Two of these sit on a servo rotor, one at each end of its magnets. Each stops a row of magnets from creeping endwise and offers places for balancing weight.

- Shaft: ground to 14.028 to 14.036 mm; the ring is pressed on and must stay tight at 120 °C.
- Rotor core: 23.5 mm across, butts against the ring's face.
- Magnets: between 23.6 and 29.5 mm in diameter, 0.2 mm from that face. Their field must not be drawn off at the ends.
- Surroundings: fixed parts begin at 30.5 mm in diameter; at one end the shaft's collar stands 4 mm from the core.
- Balance: grade G2.5 at 10,000 rpm, corrected with putty at any angle.
- Quantity: 40,000 a year.

Steel would be stronger but would short the magnets' field only 0.2 mm away. Bronze does not, and at 40,000 a year it can be pressed and sintered with all its holes in place.

The ring is 28 mm across, so it covers most of the magnets' end faces and stays within their outside. It is 4 mm thick, which fills the length between collar and core.

Bronze grows more than the steel shaft: about 0.009 mm on 14 mm over 100 K. The bore is therefore finished to H6, at most 14.011 mm. The least grip is 0.017 mm cold and still 0.008 mm hot. An H7 bore could lose nearly all of it. Bevels of 0.3 mm lead the shaft in.

Twelve 3 mm holes on a 10.5 mm radius take the putty, one every 30°. That radius leaves 2 mm of metal both to the bore and to the rim. The holes hold the putty from outside, so it cannot fly off.

The part in FreeCAD (millimetres):

```python
"""Balance ring. Stops a row of magnets endwise. Putty in its holes balances the rotor of 0.33 kg in two planes to G2.5 at 10000 rpm: 0.8 g mm for both planes together."""

import math

import FreeCAD as App
import Part
from FreeCAD import Vector

CORE_BORE = 14
BALANCE_D, BALANCE_T, BALANCE_BEVEL = 28, 4, 0.3
PUTTY_R, PUTTY_D, PUTTY_HOLES = 10.5, 3, 12

ring = Part.makeCylinder(BALANCE_D / 2, BALANCE_T)
ring = ring.cut(Part.makeCylinder(CORE_BORE / 2, BALANCE_T + 2, Vector(0, 0, -1)))

bore_edges = [
    e for e in ring.Edges
    if isinstance(e.Curve, Part.Circle) and abs(e.Curve.Radius - CORE_BORE / 2) < 1e-4
]
ring = ring.makeChamfer(BALANCE_BEVEL, bore_edges)

holes = []
for i in range(PUTTY_HOLES):
    a = 2 * math.pi * i / PUTTY_HOLES
    base = Vector(PUTTY_R * math.cos(a), PUTTY_R * math.sin(a), -1)
    holes.append(Part.makeCylinder(PUTTY_D / 2, BALANCE_T + 2, base))
ring = ring.cut(holes)

result = ring
Part.show(result)
```
